- Props up the sloping ledge on a robot's chest where visitors lean.
- Above: the underside of the ledge, a 2.8 mm ABS shell, painted on top. Nothing may show there.
- Below: an aluminium bracket parallel to it, 37.4 mm away, measured square to both. Both slope 27°.
- Between them is another shell with a 24 mm hole on the boss's axis; don't touch it.
- Two bosses stand 76 mm apart across the robot. A visitor's 100 N, straight down, may land on one alone.
- The ledge must lift freely off the bracket when its shell is removed.
- Dry indoor air; 60 a year.

Since nothing may show on the ledge, the boss is bonded to its underside and only stands on the bracket. It then lifts off with the shell. I make it of ABS, like the shell, so one cement suits both faces and they expand alike.

It is a plain sleeve, 16 mm outside with an 8 mm bore, turned from rod. The full 100 N on one boss gives 100 / 151 = 0.7 MPa, and its 45 N along the slope bend the boss with 45 × 37 / 377 = 4.4 MPa at most, so strength isn't the limit; the diameter is there for bonding area and a steady foot. In the 24 mm hole it has 4 mm to spare all round, enough for the shells' scatter.

The length is 36.3 mm, which leaves 0.05 mm for the glue and 1 mm under the foot. Turning holds that length and keeps both ends square, but the formed ledge and the bent bracket can each be a few tenths of a millimetre out. A boss of 37.3 mm, which fills the nominal gap, might therefore hang short of the bracket, so that the ledge sags before it bears, or push the ledge up. The 1 mm takes up that scatter. Once it is bonded to the ledge, its foot gets a dab of filled epoxy and is set down on release tape on the bracket, with the shell screwed in its place. The epoxy hardens to the true gap, so the ledge is supported from the first touch and still lifts off. The edges are broken by 0.3 mm.

The part in CadQuery (millimetres):

```python
"""Ledge boss."""

import cadquery as cq

GLUE = 0.05
FOOT_GAP = 1  # under the boss, for the epoxy that is cast to the true gap
SHELL_WALL = 2.8
CHEST = 47
LEDGE_Y, LEDGE_Z, LEDGE_FALL = -111, 807.5, 0.5  # a point of the ledge's floor, and its slope
SPINE_KNEE = 796
SPINE_Y = SHELL_WALL - CHEST
LEDGE_UP = cq.Vector(0, -LEDGE_FALL, 1).normalized()
LEDGE_BOSS_LENGTH = (cq.Vector(0, LEDGE_Y, LEDGE_Z) - cq.Vector(0, SPINE_Y, SPINE_KNEE)).dot(LEDGE_UP) - SHELL_WALL


def tube(outside, bore, length, edge=0.3):
    """A plain sleeve with broken edges."""
    return (
        cq.Workplane("XY")
        .circle(outside / 2)
        .circle(bore / 2)
        .extrude(length)
        .faces("|Z")
        .edges()
        .chamfer(edge)
    )


LEDGE_BOSS_D = 16

result = tube(LEDGE_BOSS_D, 8, LEDGE_BOSS_LENGTH - GLUE - FOOT_GAP)
```
